A 220 g battery pack is strapped against the flat underside of a racing quadcopter and must not slide or be dented by the screw heads there. Design what goes between them.

Coordinates run from the body's centre, y along the craft. The heads are 5.7 mm across and 1.65 mm high, at (±6.5, ±21) and (±15, ±34). The underside is 33 mm wide at the middle and 38 at the ends, with a 24 mm square opening centred at y = 2. Beyond y = ±30.5 it is cut away between x = -11 and 11. The strap is 20 mm wide and crosses at the middle.

The underside is only 6 mm above ground when the craft stands without a pack. Grass and dust get in. 300 a year.

Rubber gives the grip and the cushion in one piece. A self-adhesive sheet, 2 mm thick, is laser-cut, so it needs no die.

The thickness comes from the screw heads: they are 1.65 mm high, so the pack stays 0.35 mm clear of them until the rubber is squeezed. The sheet still leaves 4 mm above the ground.

Holes of 6.5 mm let the four inner heads through. The outer four lie beside the pad: it is 28 mm wide at the middle and narrows to 22 before it reaches them, which leaves just over 1 mm.

The pad is about 72 mm long, to support the pack over most of the body's length, and it closes the square opening against grass. Its last 5 mm at each end reach past the plate's cut-away edge and lie only against the pack.

CAD program (build123d, mm):

```python
"""Battery pad."""

from build123d import *

POST_Y = 34
ROOT_X, ROOT_Y = 6.5, 21  # second screw of each arm
PAD_T, PAD_X, PAD_Y, PAD_WAIST, PAD_HOLE = 2, 11, 36.5, 14, 6.5
CORNERS = [(-1, -1), (1, -1), (1, 1), (-1, 1)]
ROOTS = [(sx * ROOT_X, sy * ROOT_Y) for sx, sy in CORNERS]


def outline(corners):
    """A face through corners (x, y, radius)."""
    with BuildSketch() as sketch:
        Polygon(*[c[:2] for c in corners], align=None)
        for x, y, radius in corners:
            if radius:
                fillet(sketch.vertices().sort_by_distance((x, y, 0))[0], radius)
    return sketch.sketch


def both_sides(half):
    """Corners of the +x half, front to rear, and their mirror images."""
    return half + [(-x, y, r) for x, y, r in reversed(half) if x]


def four_ways(quarter):
    """Corners of the rear +x quarter, from the side to the rear, mirrored both ways."""
    return both_sides([(x, -y, r) for x, y, r in reversed(quarter) if y] + quarter)


with BuildPart() as pad:
    with BuildSketch():
        add(outline(four_ways([(PAD_WAIST, ROOT_Y + 4, 4), (PAD_X, POST_Y - 4, 4), (PAD_X, PAD_Y + 0.5, 2), (PAD_X / 2, PAD_Y - 2.2, 4)])))
    extrude(amount=PAD_T)
    with Locations(*ROOTS):
        Hole(PAD_HOLE / 2)  # for the heads of the arm screws

result = pad.part
```
